The landing of a simulator cab needs a waist-high gate that swings outward onto a walkway.

Measure y from the hinge post's face and z from the floor.

- Opening: 824 wide.
- Hinges: two weld-on halves, 84 high, at z = 245 and 655 on the hinge side.
- A top rail, 40 wide and 80 high, will be welded on with its underside at z = 787.
- A spring bolt of 10 diameter comes 12 out of the far post at z = 745, 17 behind the gate's outer face, and must enter the gate.
- A flush pull with an M22 stem goes through the face near the free edge.
- A stop on the floor, 30 high, meets the back of the closed gate's face from y = 660 to 736, 2 behind the outer face.
- A person may lean on the closed gate with 1 kN, half of it on the bolt.
- Six a year.

I fold one sheet of 2 mm steel into a shallow tray, 818 wide and 784 high. That leaves 3 at each post and at the floor. The two upright edges turn back 30, which stiffens the leaf and gives the hinges and the bolt something solid to work on. The top needs no fold, since the welded rail closes and stiffens it. The foot has none either, so that the leaf can close over the stop.

The bolt enters an 11 hole in the free edge, 742 above the leaf's foot. After the 3 gap it reaches 9 into the gate, well past the 2 mm sheet. Half of the 1 kN presses on 10 × 2 mm², 25 MPa.

The pull's hole is 22.5, set 130 from the free edge, which leaves room for its plate and for fingers.

S355 sheet is laser-cut, folded twice and drilled. It is painted only after the rail and the hinge halves are welded on. The leaf weighs about 11 kg, light to swing.

CAD program (build123d, mm):

```python
"""Gate. x runs outward to the face at x = 30, y up from the leaf's foot, and z from the hinged edge to the free edge.
The brief's height z is y + 3 here, and its y is z + 3."""

import math
from build123d import *

FLOOR_Z = 3125
WALL_X = -2100
POST = (60, 40, 4)
CABIN_Y = 1560
DOOR_TOP = 5130
DOOR_Y = 375
DOOR_GAP = 3
PULL_HOLE = 22.5
CABINET_LATCH_Z = 4820
GATE_X = -2990
GATE_Y = 412
GATE_TOP = 3915
GATE_BOLT_AT = (GATE_X + 17, 3870)
GATE_BOLT_HOLE = 11
GATE_BOLT_THROW = 12
FOLD = (90, 3)
CREW_DOOR, CABINET_DOOR, GATE = [[25, FOLD, width - 10, FOLD, 25] for width in (744, 548, 818)]
DOWN = (Align.CENTER, Align.CENTER, Align.MAX)
FLIP = Rot(180, 0, 0)
TO_X = Rot(0, 90, 0)


def polar(r, angle):
    return r * math.cos(math.radians(angle)), r * math.sin(math.radians(angle))


def drill(places, d, depth):
    with Locations(*places):
        Cylinder(d / 2, depth, align=DOWN, mode=Mode.SUBTRACT)


def fold_line(folds, lift, t):
    """The edges of a folded strip at lift above its underside."""
    at, heading, edges = Vector(0, lift), 0, []
    for step in folds:
        if isinstance(step, tuple):
            centre = at + Vector(polar(step[1] + t - lift, heading + 90))
            edges.append(Edge.make_three_point_arc(*(centre + Vector(polar(step[1] + t - lift, heading - 90 + step[0] * k / 2)) for k in range(3))))
            heading += step[0]
        else:
            edges.append(Edge.make_line(at, at + Vector(polar(step, heading))))
        at = edges[-1] @ 1
    return edges


def fold(folds, t, width):
    """Sheet that starts flat along x, folds up toward z and is width wide along y."""
    outer, inner = fold_line(folds, 0, t), fold_line(folds, t, t)
    ends = [Edge.make_line(outer[k] @ p, inner[k] @ p) for k, p in ((0, 0), (-1, 1))]
    extrude(Plane.XZ * Face(Wire([*outer, *inner, *ends])), width, dir=(0, 1, 0))


def standing(x, y, z):
    """Stands a beam on end, or a folded U open side down: it rises at x, y and is wide along x."""
    return Plane((x, y, z), x_dir=(0, 0, 1), z_dir=(0, 1, 0)).location


GATE_BOLT_PLACE = standing(GATE_BOLT_AT[0], GATE_Y + POST[1], GATE_BOLT_AT[1])


def leaf(folds, height, latch):
    """A door folded from sheet: its face lies at x = 30, it is wide along z and high along y."""
    with BuildPart() as part:
        fold(folds, 2, height)
        drill([Pos(30, *latch) * TO_X], PULL_HOLE, 2)
    return part.part


class Door:
    """A leaf whose face lies at x, hinged at y, and reaching toward +y or -y."""

    def __init__(self, name, copy, folds, x, y, way, top, latch_z, hinge_z, backset=130):
        self.name, self.copy, self.folds, self.way = name, copy, folds, way
        width, self.height = folds[2] + 10, top - FLOOR_Z - 2 * DOOR_GAP
        self.place = Plane((x + 30, y + way * DOOR_GAP - width * (way < 0), FLOOR_Z + DOOR_GAP), x_dir=(-1, 0, 0), z_dir=(0, 1, 0)).location
        self.latch = (latch_z - FLOOR_Z, width - backset if way > 0 else backset)
        self.latch_place = self.place * Pos(30, *self.latch) * TO_X
        self.axis = (x - 10, y, hinge_z[0])
        self.hinges = [Pos(x - 10, y, z) * (FLIP if way > 0 else Location()) * Pos(0, 0, -40) for z in hinge_z]
        self.lock = Pos(x + 30, y + way * (width - 120), top if top == DOOR_TOP else FLOOR_Z) * (FLIP if top == DOOR_TOP else Location())


DOORS = [Door("crew door", "Crew door-1", CREW_DOOR, WALL_X, -DOOR_Y, 1, DOOR_TOP, 4200, (3450, 4830), 60),
         Door("gate", "Gate-1", GATE, GATE_X, -GATE_Y, 1, GATE_TOP, 3800, (3370, 3780)),
         *[Door(f"cabinet door {k + 1}", f"Cabinet door {'right' if way > 0 else 'left'}-{k // 2 + 1}", CABINET_DOOR, WALL_X, y, way, DOOR_TOP, CABINET_LATCH_Z, (3450, 4830))
           for k, (y, way) in enumerate(((CABIN_Y - POST[1], -1), (DOOR_Y + POST[1], 1), (-DOOR_Y - POST[1], -1), (POST[1] - CABIN_Y, 1)))]]

with BuildPart() as part:
    add(leaf(GATE, DOORS[1].height, DOORS[1].latch))
    drill([DOORS[1].place.inverse() * GATE_BOLT_PLACE], GATE_BOLT_HOLE, POST[1] + GATE_BOLT_THROW)

result = part.part
```
